Last gear of the small gearbox that drives a wheel in a toy robot's foot.

- It is driven by a 10-tooth pinion: module 0.5, pressure angle 20°, profile shift +0.3. The centres are 11.5 mm apart and the stage must reduce 3.6:1.
- It turns a 3 mm steel axle, knurled where the gear sits, and must never slip on it.
- The case leaves 3.9 mm along the axle between its thrust faces.
- Torque: up to 0.068 N m with the motor stalled, in both directions.
- It runs greased, indoors, and should be quiet.
- 200,000 a year, two in each robot.

A ratio of 3.6 to a 10-tooth pinion means 36 teeth. The pinion's shift of +0.3 is matched with −0.3 here, which keeps the centres at the standard 11.5 mm.

Moulded acetal runs quietly with little grease. The gear is 3.6 mm wide, leaving 0.3 mm of end play. Stalled, a tooth carries 0.068/0.009 = 7.6 N, or 7.6/(3.6 × 0.5 × 0.3) = 14 MPa, a comfortable load.

A solid disc of that width would sink and distort as it cools. A ring recess 1.8 mm deep leaves a web of 1.8 mm and a hub wall of about 1.7, so hub and web cool alike.

The bore is 2.94 mm, a press fit on the knurl, with a 0.3 mm lead-in on the flat face.

CAD program (build123d, mm):

```python
"""Output gear."""

import math
from functools import cache
from build123d import *

def polar(start, length, degrees):
    return start[0] + length * math.cos(math.radians(degrees)), start[1] + length * math.sin(math.radians(degrees))


PIN_DRAFT = 0.6  # on bosses, ribs and bores
MODULE = 0.5
WHEEL_TEETH = 36
SHIFT = 0.3
BACKLASH = 0.1
FACE_W = 1.8
OUTPUT_W = 3.6
SHAFT_D = 3


def tan(degrees):
    return math.tan(math.radians(degrees))


def turned(profile, at=(0, 0)):
    """A profile of (radius, z) revolved about the upright through at."""
    return Solid.revolve(Face(Wire.make_polygon([(r, 0, z) for r, z in profile])), 360, Axis.Z).rotate(Axis.Z, 17).translate((at[0], at[1], 0))


def peg(at, d, z0, z1, draft=PIN_DRAFT):
    """A round boss or hole of diameter d at z0 that narrows toward z1; a negative draft widens it."""
    return turned([(0, z0), (d / 2, z0), (d / 2 - abs(z1 - z0) * tan(draft), z1), (0, z1)], at)


def lead_in(at, d, z, way, size=0.4):
    """The chamfer of a hole of diameter d that begins at z and runs up (1) or down (-1)."""
    return peg(at, d + 2 * size + 0.1, z - way * 0.05, z + way * (size + 0.15), 45)


@cache
def teeth(count, shift):
    """Outline of an involute gear with a pressure angle of 20 degrees; a tooth lies on +x."""
    pressure = math.radians(20)
    pitch = MODULE * count / 2
    base, tip, root = pitch * math.cos(pressure), pitch + MODULE * (0.95 + shift), pitch - MODULE * (1.25 - shift)
    half = (MODULE * (math.pi / 2 + 2 * shift * math.tan(pressure)) - BACKLASH / 2) / (2 * pitch) + math.tan(pressure) - pressure

    def flank(r):
        roll = math.acos(min(base / r, 1))
        return math.degrees(half - math.tan(roll) + roll)

    radii, edges = (root, (max(root, base) + tip) / 2, tip), []
    for k in range(count):
        at = 360 * k / count
        up, down = ([polar((0, 0), r, at + way * flank(r)) for r in radii] for way in (-1, 1))
        edges += [Edge.make_three_point_arc(*up), Edge.make_line(up[2], down[2]), Edge.make_three_point_arc(*down[::-1]), Edge.make_line(down[0], polar((0, 0), root, at + 360 / count - flank(root)))]
    return Face(Wire(edges))


with BuildPart() as gear:
    extrude(teeth(WHEEL_TEETH, -SHIFT), -OUTPUT_W, dir=(0, 0, 1))
    add(turned([(3.2, -OUTPUT_W), (6.8, -OUTPUT_W), (6.7, -FACE_W), (3.3, -FACE_W)]), mode=Mode.SUBTRACT)
    Hole((SHAFT_D - 0.06) / 2)
    add(lead_in((0, 0), SHAFT_D - 0.06, 0, -1, 0.3), mode=Mode.SUBTRACT)

result = gear.part
```
